Design the catch that holds a washing machine door shut. It turns on a pin in the door; all sizes are from that pin's axis, "up" being toward the machine and "out" away from the door's centre.
- Pin: 5 mm, between cheeks 13.4 mm apart.
- Strike: its catching face is 31 mm up, centred over the pin. The catch comes free by swinging out, and must snap in when the door is pushed shut.
- The door may hang 2 mm off the lock's slot.
- Window in the door's face, 17 to 20 mm up: from 2 to 13 mm out, 12.5 mm wide.
- Handle: presses down 20 mm out, at 4.5 mm up, and can turn the catch by 12.8°.
- Return spring: a 1.5 mm wire pushes up at 14.4 mm out, 1.4 mm down.
- Loads: 100 N on the catching face; 210 N from the handle while the lock blocks the catch.
- Damp; 200,000 a year.

I make this a bell crank in die-cast zinc: one 7 mm thick outline, parted in its middle plane, with the eye drilled and reamed to 5.1 mm. The hub is 13 mm long and leaves 0.2 mm at each cheek.

The barb is 4 mm deep and spans 2 mm either side of the pin, so the 100 N hardly turns it. At 12.8° it moves 31 × sin 12.8° = 6.9 mm, enough to clear.

The nose slopes at 36°, and its tip stands over the shank, so the strike always meets the slope. The nose's sides taper by 15° and take up 2 mm of misalignment.

The blocked pull is the worst load. 210 N × 20 mm is held at 31 mm by 135 N. Some 13 mm up, the shank is 3.8 mm deep: 135 × 18 / 16.8 = 145 MPa, against about 220 at yield.

The tail is 4 mm thick at its end and deepens toward the hub. A groove under it keeps the spring wire in place.

The part in CadQuery (millimetres):

```python
"""Hook, lying on its side: the pin's axis is z, up is +y and out is -x; z = 0 is the middle of its thickness."""

from math import cos, radians, sin, tan
import cadquery as cq

HOOK_T, SHANK_X, SHANK, CATCH_Z, BARB, NOSE_Z = 7, -6, 4, 31, 4, 40  # places from the pin: _X along x, _Z (height) along y
TIP_X, NOSE_LAND, NOSE_TAPER = -3.5, 1.5, 15  # the tip stands over the shank, and the nose's sides lead it into the lock
HUB_R, HUB_L, HOOK_BORE, TAIL_X, TAIL_TOP, TAIL_T = 5.5, 13, 5.1, -24, 4.5, 4
WIRE = 1.5
COIL_R = 3.6
BRIDGE_ANGLE = 20
BRIDGE_REACH = 14


def slope(angle):
    return tan(radians(angle))


def outline(points):
    """A closed outline; a third number rounds that corner."""
    sketch = cq.Sketch().polygon([p[:2] for p in points + points[:1]])
    for x, y, radius in (p for p in points if len(p) == 3):
        sketch = sketch.reset().vertices(cq.selectors.NearestToPointSelector((x, y, 0))).fillet(radius)
    return sketch.reset()


def drafted(points, tip, root, draft):
    """A block with this plan at z = tip, growing by its draft toward z = root."""
    way, height = (1 if tip > root else -1), abs(tip - root)
    return (
        cq.Workplane(cq.Plane(origin=(0, 0, root), xDir=(1, 0, 0), normal=(0, 0, way)))
        .polyline([(x, way * y) for x, y in points][::way])
        .close()
        .offset2D(height * slope(draft), "intersection")
        .extrude(height, taper=draft)
    )


def post(x, y, d, tip, root, draft):
    """A drafted round core pin, d across at z = tip."""
    height = root - tip
    return cq.Workplane("XY").add(
        cq.Solid.makeCone(d / 2, d / 2 + height * slope(draft), height, cq.Vector(x, y, tip), cq.Vector(0, 0, 1))
    )


def bridge_place():
    """Where the spring's bridge crosses the hook's tail: x and y from the pin."""
    a = radians(BRIDGE_ANGLE)
    return -COIL_R * sin(a) - BRIDGE_REACH * cos(a), COIL_R * cos(a) - BRIDGE_REACH * sin(a)


def hook_casting():
    """A bell crank: the barbed shank catches in the lock, and the tail lies between the spring and the handle."""
    front, foot = SHANK_X + SHANK, CATCH_Z + NOSE_LAND
    side = (
        outline([(1, 3), (front - 1, 11, 8), (front, CATCH_Z, 0.4), (front + BARB, CATCH_Z, 0.3), (front + BARB, foot), (TIP_X, NOSE_Z, 0.8),
                 (SHANK_X, foot), (SHANK_X - 1, TAIL_TOP, 2), (TAIL_X, TAIL_TOP, 1), (TAIL_X, TAIL_TOP - TAIL_T, 1), (-2, -4)])
        .circle(HUB_R)
        .push([bridge_place()])  # groove for the spring
        .circle(WIRE / 2, mode="s")
        .reset()
        .clean()
    )
    hub = (
        cq.Workplane("XY", origin=(0, 0, HOOK_T / 2 - 1))
        .circle(HUB_R - 1)
        .extrude((HUB_L - HOOK_T) / 2 + 1, taper=2)
    )
    hook = cq.Workplane("XY").placeSketch(side).extrude(HOOK_T / 2, taper=1.2).union(hub)

    # the nose's sloping side, and its dimple
    nose = cq.Location(cq.Vector(0, foot, HOOK_T / 2), cq.Vector(1, 0, 0), -NOSE_TAPER)
    slab = cq.Workplane("XY").box(NOSE_Z, NOSE_Z, HOOK_T, centered=(True, True, False))
    dimple = drafted([(SHANK_X + 1.6, 0.9), (front + BARB - 2.6, 0.9), (TIP_X, NOSE_Z - foot - 3)], -0.5, 0.3, 25)
    hook = hook.cut(slab.val().moved(nose)).cut(dimple.val().moved(nose))

    core = post(SHANK_X - 1, 1.2, 3, 1.2, HOOK_T, 5)  # hollows the root of the tail
    hook = hook.cut(core.edges("<Z").fillet(0.6))
    return hook.mirror("XY", union=True)


bore = cq.Workplane("XY").circle(HOOK_BORE / 2).extrude(HUB_L, both=True)

result = hook_casting().cut(bore)
```
